In a three-cell battery holder, this contact takes the current from an outer cell up to a soldered lead. One sits at each end of the holder, one at the plus pole and one at the minus. Looking at the end wall, measure from the axis of the round body around it, y across and z up.

The cell's centre is at y = 13, z = -11.7. There the contact meets either a 5 mm nub or a 5.5 mm coil spring soldered to it, which presses with about 4 N. A 2 mm rivet at y = 17.6, z = -5 fixes it to the wall behind. The lead, 26 AWG, is soldered above the holder's deck at z = 0, where a circuit board's edge stands at y = 15.6. The body's bore has a radius of 25 mm. Peak current is 1.7 A, and 100 pieces are needed a year.

The wall behind takes the 4 N, and the coil spring supplies the give, so the contact can be a flat plate with no bends. It is laser cut from 0.5 mm brass, which solders well, and nickel plated against tarnish. For 100 a year a stamping die would not pay.

A 7 mm round pad covers both the nub and the spring. From it a strap 5 mm wide runs to the rivet, where a 2.2 mm hole leaves 1.4 mm of metal around it.

Above the rivet the plate narrows to a 3 mm tag that ends at z = 3.6. Its near edge is at y = 16.1, 0.5 mm clear of the circuit board. A 1.2 mm hole at z = 2 holds the lead while it is soldered. One shape serves both ends of the holder.

The model, in build123d:

```python
"""Terminal plate, drawn flat: x and y here are the end wall's y and z, from the same axis."""

from build123d import *

PUSH = 0.1
SIDE_CELL = (13, -11.7)
PLATE_T = 0.5
PAD_D = 7
STRAP_W = 5
TAG_Y = 17.6
TAG_ROOT = -5
TAG_W = 3
TAG_TOP = 3.6
TAG_HOLE_D = 1.2
TAG_HOLE_Z = 2
RIVET_D = 2
TERMINAL_RIVET = (TAG_Y, TAG_ROOT)


def terminal_outline(grow=0):
    """From a side cell to a solder tag above the deck."""
    with BuildSketch() as outline:
        SlotArc(Edge.make_line(SIDE_CELL, TERMINAL_RIVET), STRAP_W + 2 * grow)
        with Locations(SIDE_CELL):
            Circle(PAD_D / 2 + grow)
        with Locations(TERMINAL_RIVET):
            Rectangle(TAG_W + 2 * grow, TAG_TOP - TAG_ROOT, align=(Align.CENTER, Align.MIN))
    return outline.sketch


with BuildPart() as plate:
    extrude(terminal_outline(), amount=PLATE_T)
    with Locations(TERMINAL_RIVET):
        Hole(RIVET_D / 2 + PUSH)
    with Locations((TAG_Y, TAG_HOLE_Z)):
        Hole(TAG_HOLE_D / 2)

result = plate.part
```
